An air pump's motor drives its diaphragm through a small crank pin on the shaft; this is that pin. Distances are from the motor's front face.
- Shaft: plain steel, 2 mm, ending at 9.3 mm.
- Rod: a greased acetal eye of 4.5 mm bore and 3 mm width, centred at 6.6 mm. Nothing but the diaphragm keeps it there along the pin.
- Throw: 0.6 mm from the shaft's axis, for a stroke of 1.2 mm.
- The motor's shelf reaches to 2.2 mm. The pin is put on the shaft first and then passed through a 4.7 mm hole in the shelf and into the eye. The hole's centre lies 0.6 mm off the shaft's axis, on the side away from the diaphragm.
- Speed 6,000 rpm; rod force up to 4.9 N (30 kPa on 163 mm²); motor stall torque 4.2 mN m.
- 20,000 a year.

With a shaft of 2 mm and a throw of only 0.6 mm, the crank can be a plain cylinder with its hole off centre. It is 4.44 mm across, which gives 0.06 mm of play in the eye and lets it pass the shelf's hole. The wall on the thin side is 2.22 − 0.6 − 0.99 = 0.63 mm. A set screw would cut into the surface on which the eye runs, so the piece is pressed on.

The bore is 1.98 mm for the 2 mm shaft. At stall the fit must hold 4.2 mN m / 1 mm = 4.2 N at the shaft's surface. With 0.02 mm of interference, that hold is to be tested on parts at the limits.

The length of 4.4 mm gives the press its grip and leaves 0.7 mm on each side of the eye, so a rod that wanders a little stays on the pin. A 0.3 mm chamfer at the outer end leads it into the eye.

Brass C360 turns quickly, runs well against greased acetal and gives a little when pressed on. The piece is turned from bar, then drilled and reamed off centre.

CAD program (OpenSCAD, mm):

```openscad
// Eccentric. Pressed on at the bench, with the shaft's rear end on an anvil; the diaphragm keeps the rod in the middle of it.
// z = 0 is the inner end, which sits 4.4 mm from the motor's front face; z points away from the motor.
// The origin is on the pin's own axis; the shaft's axis is at y = THROW.

$fn = 96;

SHAFT_D = 2;
// 0.2 mL a turn; at 0.3 bar 1.3 mN m mean and 4 peak, with friction
THROW = 0.6;
EYE_D = 4.5;
ECCENTRIC_L = 4.4;
ECCENTRIC_D = EYE_D - 0.06;
ECCENTRIC_BORE = SHAFT_D - 0.02;
CHAMFER = 0.3;
eps = 0.01;

module eccentric() {
    difference() {
        rotate_extrude()
            polygon([
                [0, 0],
                [ECCENTRIC_D / 2, 0],
                [ECCENTRIC_D / 2, ECCENTRIC_L - CHAMFER],
                [ECCENTRIC_D / 2 - CHAMFER, ECCENTRIC_L],
                [0, ECCENTRIC_L]
            ]);
        translate([0, THROW, -eps])
            cylinder(d = ECCENTRIC_BORE, h = ECCENTRIC_L + 2 * eps);
    }
}

eccentric();
```
